A 16 mm ball carries the spout of a spray nozzle. Your plate locks its aim with one M4 screw, and 30 N on the spout, 15.5 mm from the ball's centre, mustn't move it. Datum: the ball's axis on the housing's top face.

The ball's centre is 1 mm above that face. The screw is 14.3 mm left and 4 back, tightened to 2 N m, about 2,500 N. The housing's edges lie 11 mm right, 11 back and 19 left; its rear left corner has a 7.5 mm radius.

A 15.5 × 2 O-ring lies on the housing round the ball and must be pressed against both, to hold 7 bar of air. The 8.5 mm spout tilts 15.6 degrees every way. A locknut, 5.8 mm to its corners, stands 13 mm left and 13 forward.

Wet, 100 °C, on a fast-moving head. 3,000 a year.

One screw beside the ball makes this a lever. The plate stands on the housing's edge, 4.4 mm behind the screw, and the ball, 14.8 mm in front, gets 4.4/19.2 of 2,500 N, or 570 N.

A cone of 20 degrees a side bears on the ball and, with friction of 0.1, wedges that up to 1,310 N. At a mean lever of 5.7 mm it holds 0.75 N m; the knock is 0.47. Below the cone a 45 degree gland presses the O-ring on ball and housing.

The opening is 14 mm, less than the 15 mm circle where the cone touches, and the tilted spout stays clear of it. At 5.5 mm thick the plate sees about 156 MPa at the screw hole. Aluminium 6061-T6 yields at 276 and keeps it light; anodising guards it from the wet.

The front edge is cut back at 28 degrees and clears the locknut by 0.9 mm. Cone and gland are milled from one side.

The model, in build123d:

```python
"""Clamp plate. The origin is on the ball's axis at the plate's underside, 0.2 mm above the housing's top face."""

from math import cos, radians, sin, tan
from build123d import *

LENGTH, WIDTH, HEIGHT = 38, 30, 20
CORNER_R = 7.5
EDGE = 0.3
FINE_EDGE = 0.2
SCREW_HOLE = 4.5
CLAMP_SCREW_X, CLAMP_SCREW_Y = -25.3, 31
BALL_D, BALL_INSET, BALL_Z = 16, 11, HEIGHT + 1
BALL_X, BALL_Y = -BALL_INSET, LENGTH - BALL_INSET
POCKET_D = 16.6
PLATE_T, PLATE_GAP = 5.5, 0.2  # the gap at the ball, which leaves the lever room to draw down
PLATE_FRONT, PLATE_SLANT, PLATE_NOSE_R = 13.5, 28, 4
OPENING_D = 14
SOCKET_Z, SOCKET_ANGLE = BALL_Z - HEIGHT - PLATE_GAP, 20  # the ball's centre and the cone that bears on it
GLAND_D, GLAND_LEG = 20.2, 2.8  # the 45 degree gland that presses the air ring on ball and body
SCREW_PLACE = Vector(CLAMP_SCREW_X - BALL_X, CLAMP_SCREW_Y - BALL_Y)


def rounded(corners):
    """An outline through corners (x, y, radius)."""
    with BuildSketch() as outline:
        Polygon(*[corner[:2] for corner in corners], align=None)
        for x, y, radius in corners:
            if radius:
                fillet(outline.vertices().sort_by_distance((x, y, 0))[0], radius)
    return outline.sketch


def turned(profile):
    """A solid of revolution about z, through points (radius, z)."""
    with BuildPart() as solid:
        with BuildSketch(Plane.XZ):
            Polygon(*profile, align=None)
        revolve(axis=Axis.Z)
    return solid.part


def plate_outline():
    left = BALL_INSET - WIDTH
    rise = (WIDTH - PLATE_FRONT) * tan(radians(PLATE_SLANT))
    return rounded([(BALL_INSET, -BALL_INSET, CORNER_R), (BALL_INSET, BALL_INSET, CORNER_R), (left, BALL_INSET, CORNER_R),
                    (left, rise - BALL_INSET, PLATE_NOSE_R), (BALL_INSET - PLATE_FRONT, -BALL_INSET, 0)])


def socket_height(d):
    """Height above the plate's underside at which its cone, tangent to the ball, is d across."""
    angle = radians(SOCKET_ANGLE)
    return SOCKET_Z + (BALL_D - d * cos(angle)) / 2 / sin(angle)


def gland_height(d):
    """Height above the plate's underside at which the air ring's gland is d across."""
    return (BALL_D - d) / 2 + GLAND_LEG - PLATE_GAP


with BuildPart() as plate:
    extrude(plate_outline(), PLATE_T, dir=(0, 0, 1))
    Hole(OPENING_D / 2)
    chamfer(plate.faces().sort_by(Axis.Z)[-1].inner_wires()[0].edges(), FINE_EDGE)
    chamfer(plate.faces().sort_by(Axis.Z)[-1].outer_wire().edges(), EDGE)
    # The cone that bears on the ball, and the air ring's gland
    for height, wide in ((socket_height, POCKET_D), (gland_height, GLAND_D)):
        add(turned([(0, 0), (wide / 2, 0), *[(d / 2, height(d)) for d in (wide, OPENING_D)], (0, height(OPENING_D))]), mode=Mode.SUBTRACT)
    with Locations(SCREW_PLACE):
        Hole(SCREW_HOLE / 2)

result = plate.part
```
